- Closes the board housing behind a fan and leads air, arriving from behind and above, into the inlet.
- Datum, mm: x centreline, y from module front, z from steel floor's underside; floor top z 0.76.
- Fan inlet: y 31, radius 19.6 about z 21. Lower screw heads, 5.6 across, 2.4 high, at x ±16, z 5.
- Bay 41.3 wide. The steel floor's two upright guides stand inside it from y 48.3 to the rear: inner faces x ±19.74, tops z 8.2.
- Base: walls' outsides x ±18.7, tops z 8.1 (7.55 at the rear), notched 1.44 long at y 43. Hooks 2.8 wide at x ±9.1: arm fronts y 49.1, barbs 0.5 forward, undersides z 8.0.
- Size 2 screws from below at x ±13.7, y 48.9, from the base's floor (z 1.81) to z 6.05.
- Board top z 5.0, needs 0.25 to rise; its plug reaches z 6.6.
- Socket from y 56.6, up to z 7.0; card's tongue to stay free behind y 53.3.
- Loads: snapping on and screw clamping only.
- V-0; 60,000 yearly.

Clearing the plug and the base's walls puts the roof at z 9.15, where a flat lid would shade about a seventh of the inlet's circle. So the roof dips into a round trough of radius 19.9 about z 21.9. Its floor lies at z 2.0, and the 1.05 wall under it still clears the steel by 0.19. Its rear wall leans 20° from the vertical and blends in with a radius of 3.

The part is injection moulded in PC-ABS V0. Skirts overlap the base's walls with 0.25 between them, and keys in the notches set the cover lengthwise. Each window has a 0.5 ledge at z 7.9 for a barb. Bosses of 4 with 1.65 pilots stand on the base's floor, so the screws clamp both parts down and get 4.2 of depth.

Ribs end 0.25 above the board. At the fan's screw heads the trough's wall is cut back to y 33.7, 0.3 behind them. The rear edge has four notches and a raised eye at one corner.

CAD program (FreeCAD, mm):

```python
"""Cover."""

import math

import FreeCAD as App
import Part
from FreeCAD import Vector

T = 0.76
WIDTH = 41
LENGTH = 63.5
PILOT = 1.65
WALL = 1.05
SKIRT = 1.15
FRONT_Y, WING_Y, SEAM_Y, SHOULDER_Y, NOSE_Y, REAR_Y = 31.4, 35.8, 45.5, 48.1, 55.4, 63.9
COVER_X, NOSE_X, COVER_Z, SEAM_STEP, REAR_Z, SKIRT_Z, SKIRT_R, FIN_Z = 20.1, 13.6, 9.15, 0.15, 8.6, 3.3, 1.5, 13.9
SCOOP_R, SCOOP_Z, SCOOP_Y, SCOOP_LEAN, SCOOP_BLEND = 19.9, 21.9, 39.8, 20, 3  # a round trough that runs out in a ramp
HEADS_X, HEADS_Y, FIN_HOLLOW_Z = (12.9, 15.8), 33.7, 10.9  # room for the fan's lower screws
NOTCH, NOTCH_X = (1.1, 0.7), (7.6, 10.2)
EYE_X, EYE_Z, EYE_RAMP, EYE_R, EYE_AT, EYE_HOLE = (-19.3, -12.2), 10.2, (56.6, 59), 3, (-16, 59.7), (4.5, 5.4)
HOOK_X = 9.1
HOOK_Y = 49.6
WINDOW = (3.2, 2.1)
BARB = 0.5
CATCH_Z = 7.9
CATCH_T = 0.9
HOOK_OPENING = (3.8, 1.7)
KEY_Y = 43
KEY = (1.2, 1.5)
BASE_X = 18.7
BASE_WALL = 1.15
HOUSING_SCREWS = [(-13.7, 48.9), (13.7, 48.9)]  # from below; they clamp the base between the floor and the cover's bosses
BOSS_D = 4
BOARD_T = 1.6
BOARD_Z = 3.4
LIFT = 0.25
END_PLAY = 0.2
WING = (40.6, 44.9)
TONGUE_Y = LENGTH
TONGUE_L = 10
STEM_Y = TONGUE_Y - TONGUE_L
POCKET_Y = STEM_Y - END_PLAY  # base and cover leave the whole tongue free, also when mating has pushed it back
LEDGES = [(15.3, 15.3 + WALL, WING[0] - 0.5, WING[1] + 0.5), (6.6, 8, POCKET_Y - WALL, POCKET_Y)]  # the base's ribs under the board, and the cover's over it
SLOT_TOP = BOARD_Z + BOARD_T + LIFT


def slope(degrees):
    return math.tan(math.radians(degrees))


def mirrored(points):
    """A whole outline from its right half."""
    return points + [(-x, y) for x, y in reversed(points)]


def both_sides(shape):
    """The shape and its mirror image across the middle."""
    return [shape, shape.mirror(Vector(0, 0, 0), Vector(1, 0, 0))]


def prism(points, along):
    """A closed outline, extruded."""
    return Part.Face(Part.makePolygon(points + points[:1])).extrude(along)


def drafted(x0, x1, y0, y1, z0, z1, taper):
    """A block on the rectangle at z0 that narrows towards z1, above or below."""
    inset = abs(z1 - z0) * slope(taper)
    (low, a), (high, b) = sorted([(z0, 0), (z1, inset)])
    wedge = Part.makeWedge(x0 + a, low, a - y1, b - y1, x0 + b, x1 - a, high, -y0 - a, -y0 - b, x1 - b)
    return wedge.rotated(Vector(0, 0, 0), Vector(1, 0, 0), 90)


def edge_near(shape, x, y, z):
    """The edge whose middle is nearest to a point."""
    return min(shape.Edges, key=lambda e: e.CenterOfMass.distanceToPoint(Vector(x, y, z)))


def under_roof(drop):
    """All that lies more than drop below the cover's top, which falls behind the seam."""
    far, fall = 90, (COVER_Z - REAR_Z) / (REAR_Y - SEAM_Y)
    outline = [(0, -20), (far, -20), (far, COVER_Z - fall * (far - SEAM_Y) - drop), (SEAM_Y, COVER_Z - drop), (0, COVER_Z - drop)]
    return prism([Vector(-WIDTH, y, z) for y, z in outline], Vector(2 * WIDTH, 0, 0))


def key():
    """A key of the cover, which sets it along the base's wall."""
    length, depth = KEY
    outline = mirrored([(length / 2 - 0.15, -depth), (length / 2, -depth + 0.4), (length / 2, WALL / 2)])
    return prism(
        [Vector(BASE_X - BASE_WALL, KEY_Y + y, COVER_Z - WALL + z) for y, z in outline],
        Vector(BASE_WALL + WALL / 2, 0, 0),
    )


def scoop(grow):
    """The air's way down to the fan's inlet, grown all round."""
    beyond = Part.makeBox(4 * REAR_Y, 2 * REAR_Y, 4 * REAR_Y, Vector(-2 * REAR_Y, grow, -2 * REAR_Y))
    beyond = beyond.rotated(Vector(0, 0, 0), Vector(1, 0, 0), -SCOOP_LEAN)
    beyond = beyond.translated(Vector(0, SCOOP_Y, COVER_Z + SEAM_STEP))
    way = Part.makeCylinder(SCOOP_R + grow, REAR_Y, Vector(0, 0, SCOOP_Z), Vector(0, 1, 0)).cut(beyond)
    ramp = max(way.Faces, key=lambda f: f.CenterOfMass.y)
    return way.makeFillet(SCOOP_BLEND + grow, ramp.Edges)


def fin_hollow():
    """The room between the scoop and the skirts, under the fins."""
    return drafted(SKIRT - COVER_X, COVER_X - SKIRT, 0, WING_Y + 0.3 - WALL, COVER_Z - WALL, FIN_HOLLOW_Z, 1)


eaves, skirt = COVER_Z - WALL, COVER_X - SKIRT

outline = [(COVER_X, WING_Y), (COVER_X, SHOULDER_Y), (NOSE_X, NOSE_Y), (NOSE_X, REAR_Y), (EYE_X[0], REAR_Y), (EYE_X[0], SHOULDER_Y),
           (-COVER_X, SHOULDER_Y - 0.3), (-COVER_X, WING_Y)]
plan = prism([Vector(x, y, 0) for x, y in outline], Vector(0, 0, FIN_Z))
plan = plan.makeFillet(EYE_R, [edge_near(plan, EYE_X[0], REAR_Y, FIN_Z / 2)])
notches = [
    Part.makeBox(NOTCH[0], 2 * NOTCH[1], FIN_Z, Vector(side * x - NOTCH[0] / 2, REAR_Y - NOTCH[1], 0))
    for side in (1, -1) for x in NOTCH_X
]
eye_hole = Part.makeBox(*EYE_HOLE, FIN_Z, Vector(EYE_AT[0] - EYE_HOLE[0] / 2, EYE_AT[1] - EYE_HOLE[1] / 2, 0))
eye_hole = eye_hole.makeFillet(1.4, [e for e in eye_hole.Edges if e.BoundBox.ZLength > FIN_Z / 2])
plan = plan.cut(notches).cut(eye_hole)

outline = [(EYE_RAMP[0] - 1, REAR_Z - 0.8), (REAR_Y + 1, REAR_Z - 0.8), (REAR_Y + 1, EYE_Z), (EYE_RAMP[1], EYE_Z)]
eye = prism([Vector(EYE_X[1], y, z) for y, z in outline], Vector(-COVER_X / 2, 0, 0))
eye = eye.makeFillet(2, [edge_near(eye, EYE_X[1] - COVER_X / 4, EYE_RAMP[1], EYE_Z)])
side_face = max(eye.Faces, key=lambda f: f.CenterOfMass.x)
eye = eye.makeFillet(0.7, [e for e in side_face.Edges if e.CenterOfMass.y < REAR_Y and e.CenterOfMass.z > REAR_Z])

trough = scoop(WALL).common(
    Part.makeBox(2 * COVER_X, SEAM_Y - FRONT_Y, COVER_Z - WALL, Vector(-COVER_X, FRONT_Y, 0))
)

fins = drafted(-COVER_X, COVER_X, FRONT_Y, WING_Y + 0.3, eaves, FIN_Z, 0.5)
fins = fins.makeFillet(1, [edge_near(fins, 0, WING_Y + 0.3, FIN_Z)])
fins = fins.cut(fin_hollow().cut(scoop(WALL)))

# before the seam the roof stands a little higher
step = Part.makeBox(2 * COVER_X, SEAM_Y - WING_Y, SEAM_STEP, Vector(-COVER_X, WING_Y, COVER_Z))
cover = under_roof(0).fuse(eye).fuse(step).common(plan).cut(under_roof(WALL))

# skirts
skirts = drafted(skirt, COVER_X, FRONT_Y, SHOULDER_Y - 0.3, eaves, SKIRT_Z, 0.5)
skirts = skirts.makeFillet(SKIRT_R, [edge_near(skirts, (skirt + COVER_X) / 2, SHOULDER_Y - 0.3, SKIRT_Z)])
cover = cover.fuse(both_sides(skirts)).fuse(fins).fuse(trough).fuse(both_sides(key())).cut(scoop(0))

heads = Part.makeBox(HEADS_X[1] - HEADS_X[0], HEADS_Y, FIN_Z, Vector(HEADS_X[0], 0, 0))
cover = cover.cut(both_sides(heads))

ledge_top = REAR_Z - WALL / 3
grow = (ledge_top - SLOT_TOP) * slope(0.5)
for x0, x1, y0, y1 in LEDGES:
    ribs = [
        drafted(left - grow, right + grow, y0 - grow, y1 + grow, ledge_top, SLOT_TOP, 0.5)
        for left, right in ((x0, x1), (-x1, -x0))
    ]
    cover = cover.fuse(ribs)

screws = [Vector(x, y, T + WALL) for x, y in HOUSING_SCREWS]
cover = cover.fuse([Part.makeCone(BOSS_D / 2, BOSS_D / 2 + 0.1, REAR_Z - T - WALL, at) for at in screws])
cover = cover.cut([Part.makeCylinder(PILOT / 2, REAR_Z - T - 2 * WALL, at) for at in screws])

# the ledge that a hook catches
catches = Part.makeBox(
    HOOK_OPENING[0], BARB + WALL, 1.5 * WALL,
    Vector(HOOK_X - HOOK_OPENING[0] / 2, HOOK_Y - WINDOW[1] / 2 - WALL, CATCH_Z - CATCH_T),
)
windows = Part.makeBox(*WINDOW, 2 * WALL, Vector(HOOK_X - WINDOW[0] / 2, HOOK_Y - WINDOW[1] / 2, CATCH_Z))
cover = cover.fuse(both_sides(catches)).cut(both_sides(windows))

result = cover.removeSplitter()
Part.show(result)
```
